- Two of these hold a linear actuator together: they pull the front cap, a tube and the rear gear case onto each other, and squeeze the foam seals between them.
- Under the head: a split washer 0.8 mm thick and 6.7 mm across, on the cap's outer face. A hole of 3.7 mm passes the cap, 3.5 mm thick. Its outer 1.3 mm is widened to 5.1 mm for an O-ring 3.5 x 1, which seals on the screw's shank.
- From the cap's inner face to the gear case: 72 mm.
- Gear case: M3.5 x 0.6 thread through 6.5 mm of metal into the gear room; its first 1 mm is cut away.
- Beside the cap's nose, a radius of 3.5 mm round the axis is free. The driver comes from the front.
- Load at motor stall: up to 560 N each, on top of the tightening.
- Indoors, some splashes. 10,000 a year.

No catalogue lists an M3.5 screw this long, and at 10,000 a year a turned one wastes most of its bar. So it is headed from C10C wire, slotted, thread-rolled and zinc-plated. Only the last 12 mm are threaded: under the head the shank stays plain and 3.5 mm thick, so that it squeezes the O-ring's 1 mm cord to 0.8 mm.

The stack under the head is 0.8 + 3.5 + 72 = 76.3 mm. A length of 83 mm puts 6.7 mm into the gear case: past the cut-away mouth it fills the 5.5 mm of thread, and its tip stands out by 0.2 mm. The tip has a 0.42 mm chamfer to find the thread after its long way through the tube.

At the thread root there are about 6 mm² of steel, so the stall adds 560 / 6 = 93 MPa at most.

The cheese head is 6 mm across and 2.4 mm high, which stays inside the free radius beside the nose. A slot 1 mm wide and 1.2 mm deep takes a plain screwdriver from the front.

The model, in CadQuery:

```python
"""Tie screw."""

import cadquery as cq

TIE_D = 3.5
TIE_HEAD_D = 6
TIE_HEAD_H = 2.4
SLOT_W = 1
TIE_L = 83
d = TIE_D
length = TIE_L
head_d = TIE_HEAD_D
head_h = TIE_HEAD_H

head = (
    cq.Workplane("XY")
    .circle(head_d / 2)
    .extrude(head_h)
    .faces(">Z")
    .edges()
    .fillet(head_h * 0.12)
)
shank = (
    cq.Workplane("XY")
    .circle(d / 2)
    .extrude(-length)
    .faces("<Z")
    .edges()
    .chamfer(0.12 * d)
)
slot = (
    cq.Workplane("XY")
    .workplane(offset=head_h)
    .rect(head_d + 1, SLOT_W)
    .extrude(-head_h / 2)
)

result = head.union(shank).cut(slot)
```
